A petrol engine drives our sprayer's plunger pump by one XPZ wedge belt, and the pump needs its pulley. The engine turns at 3,600 rpm with a pulley of 78 mm rim diameter. The pump should run at 1,200 to 1,350 rpm and takes up to 11 N m.

Its shaft is 20 mm in diameter with a 6 mm key. Take the belt's middle plane as the datum: the shaft's shoulder is 7 mm from it on the pump's side, and the shaft ends 22 mm from it on the other. A guard leaves 11 mm on the pump's side, 39 mm on the other, and 111 mm of radius. On that other side runs the fan's pulley, 137 mm in diameter: its rim begins 17 mm from the datum, and its axis lies 152 mm from the pump's. The pulley hangs on the pump's own bearings, so spare them weight. It has to come off without a press. 20 a year, with dust and some spray.

Speed sets the size. The belt runs on a diameter 4 mm less than the rim's, which is 74 mm on the engine. So 1,350 rpm needs a rim of just over 201 mm, and the guard allows 222. I take 215 mm, which gives 3,600 x 74/211 = 1,263 rpm and leaves 3.5 mm to the guard.

It is turned from 6061-T6, because a steel disc of this size would hang nearly three times the weight on the pump's bearings. The rim is 14 mm wide with one SPZ groove, 38° and 11 mm deep. Twelve 25 mm holes through the disc take off another 0.2 kg.

The hub is 42 mm in diameter and reaches to the shaft's end, so the bore is 29 mm long and sits square on the shaft. A 6 mm keyway carries the torque: 11 N m at 10 mm radius is 1.1 kN. An M8 set screw opposite the key stops the pulley from sliding along the shaft. With the pump in place the pulley can't come off: it must travel 29 mm, and meets the rim of the fan's pulley after 10 mm. So take off the belt and lift the pump from its stand first. Then loosen the screw and the pulley pulls off by hand.

CAD program (FreeCAD, mm):

```python
"""Pump pulley."""

import math
import FreeCAD as App
import Part
from FreeCAD import Vector

PULLEY_W = 14
PULLEY_HUB = 22
PUMP_PULLEY_R = 107.5
BELT_W = 9.7
GROOVE_H = 11
GROOVE_SLOPE = math.tan(math.radians(19))


def polar(r, angle):
    return r * math.cos(math.radians(angle)), r * math.sin(math.radians(angle))


def ring_of(r, count, start=0):
    return [polar(r, start + 360 * k / count) for k in range(count)]


def holes(d, spots, start, end):
    return [Part.makeCylinder(d / 2, end - start, Vector(x, y, start)) for x, y in spots]


def turned(profile):
    """Revolves corners (radius, height) about the Z axis."""
    points = [Vector(r, 0, z) for r, z in profile]
    face = Part.Face(Part.makePolygon(points + points[:1]))
    return face.revolve(Vector(0, 0, 0), Vector(0, 0, 1), 360)


def keyway(bore, width, depth, start, end):
    return Part.makeBox(bore / 2 + depth, width, end - start, Vector(0, -width / 2, start))


def v_groove(r, z):
    """Corners of a groove of section SPZ in a rim of radius r, with z rising."""
    floor = BELT_W / 2 - GROOVE_H * GROOVE_SLOPE
    return [(r, z - BELT_W / 2), (r - GROOVE_H, z - floor), (r - GROOVE_H, z + floor), (r, z + BELT_W / 2)]


PULLEY_SET_SCREW = 15
PULLEY_HOLE = 25
PUMP_SHAFT_D = 20


def pulley(r, bore, hub):
    half = PULLEY_W / 2
    body = turned([
        (bore / 2 + 0.5, -half),
        (r, -half),
        *v_groove(r, 0),
        (r, half),
        (hub, half),
        (hub, PULLEY_HUB - 1),
        (hub - 1, PULLEY_HUB),
        (bore / 2 + 0.5, PULLEY_HUB),
        (bore / 2, PULLEY_HUB - 0.5),
        (bore / 2, 0.5 - half),
    ])
    set_screw = Part.makeCylinder(8 / 2, hub + 1, Vector(0, 0, PULLEY_SET_SCREW), Vector(-1, 0, 0))
    return body.cut(set_screw)


p = pulley(PUMP_PULLEY_R, PUMP_SHAFT_D, 21)
p = p.cut(keyway(PUMP_SHAFT_D, 6, 2.8, -PULLEY_W, PULLEY_HUB))
p = p.cut(holes(PULLEY_HOLE, ring_of(70, 12, 25), -PULLEY_W, PULLEY_W))

result = p.removeSplitter()
Part.show(result)
```
